- Turns a robot's curved sliding door through 85 degrees.
- Datum: the door's axis and the underside of its steel carrier; angles from the door's middle.
- Pinion: steel, module 1.5, 24 teeth, 20 degrees, 8 wide, with teeth 0.15 mm thin, which lie from 1.5 to 9.5 mm below the carrier's underside. Its centre is 132 mm from the axis, on the axis side of the teeth that it drives. It stands at 42.5 degrees to one side when the door is shut and to the other when it is open.
- Carrier: M3 threads at radius 163, at ±13 and about ±40 degrees. Two M4 screw tips stand out 0.2 mm at radius 163, ±34 degrees.
- Greatest door torque: 3 N m.
- It runs without grease beside food, and quietly. Yearly need: 3,000.

The pinion's pitch radius is 18 mm, so the teeth lie at 132 + 18 = 150 mm and belong to an inner ring of 200 teeth. Only the arc that is used gets made: 53 tooth gaps over 97 degrees, at least two beyond the pinion's centre at either end.

Acetal runs dry and quietly on steel, and moulding gives the teeth without cutting. The load allows it: 3 N m at 150 mm is 20 N. The pinion sits 1.5 mm low, so 6.5 mm of a tooth's 8 mm width carries this, and the tooth bends with less than 5 MPa.

The gaps are 0.15 mm wider than nominal. With the thin pinion this makes 0.3 mm of backlash, which takes up moulding error and swelling. Behind the roots about 2.5 mm of rim remains.

A 3 mm flange reaches out under the carrier and takes four M3 screws. Two 5.5 mm holes clear the M4 tips, so the flange lies flat.

The part in CadQuery (millimetres):

```python
"""Door sector. The carrier's underside is z = 0, with the teeth below it, and the door's middle is at 180 degrees."""

import math
import cadquery as cq


def polar(r, angle):
    return r * math.cos(math.radians(angle)), r * math.sin(math.radians(angle))


WALL = 3
CLEAR = {3: 3.4, 4: 4.5, 5: 5.5, 6: 6.6}  # ISO 273 clearance holes
DOOR_TRAVEL = 85
TRACK_R = 163
ROLLER_ANGLES = (146, 214)
DRIVE_ANGLE = 180 - DOOR_TRAVEL / 2
SECTOR_SCREWS = [polar(TRACK_R, a) for a in (140, 167, 193, 220)]
MODULE = 1.5
RING_TEETH = 200
GEAR_W = 8
BACKLASH = 0.3


def turned(points, start=0, sweep=360):
    """A polygon of (r, z) turned about z."""
    ring = cq.Workplane("XZ").polyline(points).close().revolve(sweep, (0, 0, 0), (0, 1, 0))
    return ring.rotate((0, 0, 0), (0, 0, 1), start)


def holes(points, d):
    """Upright holes through points (x, y)."""
    return cq.Workplane("XY").pushPoints(points).circle(d / 2).extrude(-GEAR_W)


def flank(teeth, radii, thickness, middle, side):
    """Points up one flank of a 20 degree involute tooth that is centred on the angle middle."""
    pitch_r = MODULE * teeth / 2
    base_r = pitch_r * math.cos(math.radians(20))

    def unrolled(r):
        angle = math.acos(min(base_r / r, 1))
        return math.tan(angle) - angle

    return [polar(r, middle + side * math.degrees(thickness / 2 / pitch_r + unrolled(pitch_r) - unrolled(r))) for r in radii]


def tooth(teeth, radii, thickness, foot_r):
    """One tooth along +x, or one gap of an inner gear, carried inward to foot_r."""
    right, left = (flank(teeth, radii, thickness, 0, side) for side in (-1, 1))
    return (
        cq.Workplane("XY")
        .moveTo(*right[0])
        .threePointArc(right[1], right[2])
        .lineTo(*left[2])
        .threePointArc(left[1], left[0])
        .lineTo(foot_r, left[0][1])
        .lineTo(foot_r, right[0][1])
        .close()
    )


r, step = MODULE * RING_TEETH / 2, 360 / RING_TEETH
gaps = math.ceil(DOOR_TRAVEL / step) + 5
gap = tooth(RING_TEETH, (r - MODULE - 0.2, r, r + 1.25 * MODULE), (math.pi * MODULE + BACKLASH) / 2, r - 3).extrude(-GEAR_W).val()
section = [(r - MODULE, 0), (r - MODULE, -GEAR_W), (r + 4.4, -GEAR_W), (r + 4.6, -WALL), (TRACK_R + 6, -WALL), (TRACK_R + 6.1, 0)]

result = (
    turned(section, DRIVE_ANGLE - 3 * step, (gaps + 1) * step)
    .cut(
        cq.Workplane("XY")
        .polarArray(0, DRIVE_ANGLE - 2 * step, step, gaps, fill=False)
        .eachpoint(lambda loc: gap.moved(loc))
    )
    .cut(holes(SECTOR_SCREWS, CLEAR[3]))
    .cut(holes([polar(TRACK_R, a) for a in ROLLER_ANGLES], CLEAR[5]))
)
```
